- A spacer in the middle of a toy catapult's frame, which also guides its rubber band.
- Datum: the rearmost peg, with y forward.
- On one side is a post, held by pegs at y = 0 and 16 mm. On the other is a second spacer, held by a peg at y = 8 mm.
- All pegs are snap pegs with 4.86 mm shanks, and collars and lips of up to 5.6 mm that need 0.8 mm of depth at each face.
- 8.2 mm of room between post and second spacer.
- The band comes down in front of the foremost peg, turns about 70 degrees and leaves to the rear underneath. It pulls with 2.2 N and slides at every throw.
- Children press the pegs in with up to 35 N.
- 10,000 a year, for indoor use.

Three pegs in a line and a band round one end suggest a short bar with round ends. The band's push on the nose is only 2 x 2.2 x sin 35° = 2.5 N. The 35 N on a peg is the greater load: its collar bears on a ring from 5.2 to 5.6 mm across, or 3.4 mm², with 10 MPa, and ABS yields at about 40. So strength isn't the question. A smooth end is: the nose has a radius of 3.8 mm, with no corner to cut the rubber.

I mould it in ABS, 7.6 mm wide and 7.8 mm thick, which leaves 0.4 mm in the gap. It has three holes of 4.8 mm, each with a counterbore of 5.8 x 0.8 mm at both faces. A peg can then enter from either side. Its lip lies flush, and its collar sinks in by half; the other half goes into the neighbour's counterbore. A small bevel at each hole helps the lip in.

The tool parts at half the thickness, where the pins for the holes meet. The flanks draft by one degree from there, so the nose is very slightly crowned. The gate sits on a flank between two holes. The parting line runs round the nose, and either flank can end up underneath, where the band slides. So I allow 0.05 mm of flash at most, and the gate is trimmed flush.

The model, in build123d:

```python
"""Rod 3. The rearmost hole is at the origin, at half the thickness; the brief's y runs along X here, and the pegs along Z."""

from build123d import *

PITCH = 8
GAP = 0.2  # each piece is this much under the grid
BORE = 4.8  # pin hole and stud socket of the 8 mm brick system
GRIP = 0.06  # studs, pegs and shafts are this much over their seats, along lines where a wall can give
EASE, RIB_PLAY = 0.1, 0.06  # play beside those lines, and at the flanks of a shaft's ribs
PLAY = 0.2  # running fits
DRAFT = 1
ROD_W, ROD_T = 7.6, PITCH - GAP
SEAT_D, SEAT_H = 5.8, 0.8  # counterbore for a peg's collar or lip
EDGE, KEY_MOUTH_D, KEY_MOUTH_L = 0.2, 5.4, 1  # lead-in of studs and pin holes, and of cross holes
SHAFT_D = BORE - PLAY
RIB = 1.8


def cross(d, rib, plane=Plane.XY):
    """The section of a cross shaft, or of its hole."""
    with BuildSketch(plane) as sketch:
        Rectangle(d, rib)
        Rectangle(rib, d)
        Circle(d / 2, mode=Mode.INTERSECT)
    return sketch.sketch


def cross_hole(plane=Plane.XY):
    """It grips the tips of one pair of ribs only, so that its hub springs oval: 6 N to slide a bush, 14 N a rod."""
    with BuildSketch(plane) as sketch:
        Circle((SHAFT_D + EASE) / 2)
        Rectangle(RIB + RIB_PLAY, PITCH, mode=Mode.INTERSECT)
        add(cross(SHAFT_D - GRIP, RIB + RIB_PLAY))
    return sketch.sketch


def discs(d, places, z):
    with BuildSketch(Plane.XY.offset(z)) as sketch:
        with Locations(*places):
            Circle(d / 2)
    return sketch.sketch


def pin_hole():
    """The room of a pin hole along Z, with a counterbore and a lead-in at each end."""
    floor = ROD_T / 2 - SEAT_H
    mouth = [(BORE / 2, floor - EDGE), (BORE / 2 + EDGE, floor), (SEAT_D / 2 - 0.05, floor), (SEAT_D / 2, ROD_T / 2), (0, ROD_T / 2)]
    with BuildPart() as hole:
        with BuildSketch(Plane.XZ):
            Polygon(*mouth, *[(r, -z) for r, z in mouth[::-1]], align=None)
        revolve(axis=Axis.Z)
    return hole.part


def keyed_hole():
    """The room of a cross hole along Z, with a round lead-in at each end."""
    with BuildPart() as hole:
        extrude(cross_hole(), ROD_T / 2, both=True)
        for side in (1, -1):
            extrude(discs(KEY_MOUTH_D, [(0, 0)], side * ROD_T / 2), -side * KEY_MOUTH_L, taper=15)
    return hole.part


legs = [((0, 0), (2, 0))]
keyed = ()

holes = {(i, j) for (a, b), (c, d) in legs for i in range(a, c + 1) for j in range(b, d + 1)} - {(i, 0) for i in keyed}
with BuildPart() as part:
    with BuildSketch():
        for first, last in legs:
            start, end = Vector(first) * PITCH, Vector(last) * PITCH
            SlotCenterPoint((start + end) / 2, end, ROD_W)
    extrude(amount=ROD_T / 2, both=True, taper=DRAFT)
    with Locations(*[(i * PITCH, j * PITCH) for i, j in sorted(holes)]):
        add(pin_hole(), mode=Mode.SUBTRACT)
    for i in keyed:
        with Locations((i * PITCH, 0)):
            add(keyed_hole(), mode=Mode.SUBTRACT)

result = part.part
```
